This is the service cover over the robot's electronics, on a flat at the back of its skirt that leans 10 degrees. Technicians take it off to lift out the whole electronics panel.

Sizes are from the middle of the window under it. The window is 216 wide and 346 high, with corners of 15 at the foot and 43 at the top. Eight M5 inserts surround it: at 119 to each side, at heights of -135, 0 and 135, and on the centre line at 184 above and below. Their heads stand 1 proud, and a 1.5 foam gasket must be squeezed to that height. The flat is about 280 wide at the foot, 270 at 130 above the middle, and only 235 at 195.

Drinks get spilt here, so nothing may run in. No load but a hand leaning on it. 150 a year, in white.

Since the seat is flat, the cover can be a flat sheet: 3 mm white ABS, laser cut. It needs no tool and no paint.

The outline is the window plus 22 all round, 260 by 390. That covers the gasket and leaves about 8 mm of sheet outside each screw hole. The upper corners have a radius of 65 because the flat narrows towards the top, where square corners would hang over the skirt's curve. The lower ones have 37.

The eight holes are 6.6 for M5 screws, so that inserts in a moulded skirt needn't be exact. The sheet lands on their heads, which sets the gasket's squeeze at a third whatever the screws' torque. There is a screw at least every 135 up the sides, to keep the sheet from bowing off the foam between them. I leave out cooling slots, as they would let drinks in.

CAD program (OpenSCAD, mm):

```openscad
// Hatch.

$fn = 192;

WIDE_HOLE = 6.6;
HATCH_W = 260;
HATCH_H = 390;
HATCH_R = [37, 65];
HATCH_T = 3;
HATCH_LAP = 22;
HATCH_SCREWS = concat(
    [for (k = [-1, 1], y = [-135, 0, 135]) [k * (HATCH_W - HATCH_LAP) / 2, y]],
    [for (k = [-1, 1]) [0, k * (HATCH_H - HATCH_LAP) / 2]]
);

// A rectangle with one radius at its lower corners and another at its upper ones.
module shouldered(width, height, radii) {
    hull()
        for (x = [-1, 1], end = [0, 1]) {
            r = radii[end];
            translate([x * (width / 2 - r), (2 * end - 1) * (height / 2 - r)])
                circle(r);
        }
}

linear_extrude(HATCH_T)
    difference() {
        shouldered(HATCH_W, HATCH_H, HATCH_R);
        for (p = HATCH_SCREWS)
            translate(p)
                circle(WIDE_HOLE / 2);
    }
```
